On each axle of a field rover, two of these pieces join the chassis rails to the tubes that hold up the deck. Datum is the piece's middle, on the plane of the rails' top faces.

Below it, the two rails reach 118 mm out on each side. Outside each rail stands an upright steel channel, its top flush with the rail. It is 48 mm wide over its two 4 mm flanges, which run on to 163 mm from the middle. Above, a 20 mm steel tube lands 165 mm out on each side, leaning 22 degrees along the rover. When the rover rocks on two diagonal wheels, each tube pulls up with 2.5 kN.

An electrical box rests on the middle and is held by one M6 bolt from below. All the neighbours are weldable steel. Twenty a year, painted, for outdoor use.

This is a flat plate, laser-cut from 8 mm S235 and welded to everything but the box.

- **Length 370 mm.** The tubes' feet reach 175 mm from the middle, and 10 mm more on each side leaves a ledge for the weld.
- **Width 60 mm.** It covers the 48 mm channel with 6 mm to spare on both sides, again for a weld.
- **Thickness 8 mm.** The tube lands at the tips of the channel's flanges, 40 mm apart. A pull of 2.5 kN there bends the plate with about 2.5 kN x 40 mm / 4 = 25 N m. If a 30 mm strip carries it, the stress is about 78 MPa.

An 8 mm hole in the middle gives the M6 bolt 2 mm of play for welding errors. The corners are rounded to 8 mm. One straight plate across both rails also keeps the two tube feet in one plane.

The part in build123d (millimetres):

```python
"""Saddle."""

from functools import cache
from build123d import *

SADDLE_L, SADDLE_W, SADDLE_T = 370, 60, 8
MIDDLE = [(0, 0)]
CUT = Mode.SUBTRACT


def pad(length, width, z0, z1, corner=0, points=MIDDLE, plane=Plane.XY, mode=Mode.ADD):
    with BuildSketch(plane.offset(z0)) as outline:
        with Locations(*points):
            RectangleRounded(length, width, corner) if corner else Rectangle(length, width)
    extrude(outline.sketch, z1 - z0, dir=plane.z_dir, mode=mode)


def boss(d, z0, z1, points=MIDDLE, plane=Plane.XY, mode=Mode.ADD):
    with BuildSketch(plane.offset(z0)) as outline:
        with Locations(*points):
            Circle(d / 2)
    extrude(outline.sketch, z1 - z0, dir=plane.z_dir, mode=mode)


def holes(d, z0, z1, points=MIDDLE, plane=Plane.XY):
    boss(d, z0, z1, points, plane, CUT)


@cache
def make_saddle():
    with BuildPart() as saddle:
        pad(SADDLE_L, SADDLE_W, 0, SADDLE_T, 8)
        holes(8, 0, SADDLE_T)
    return saddle.part


result = make_saddle()
```
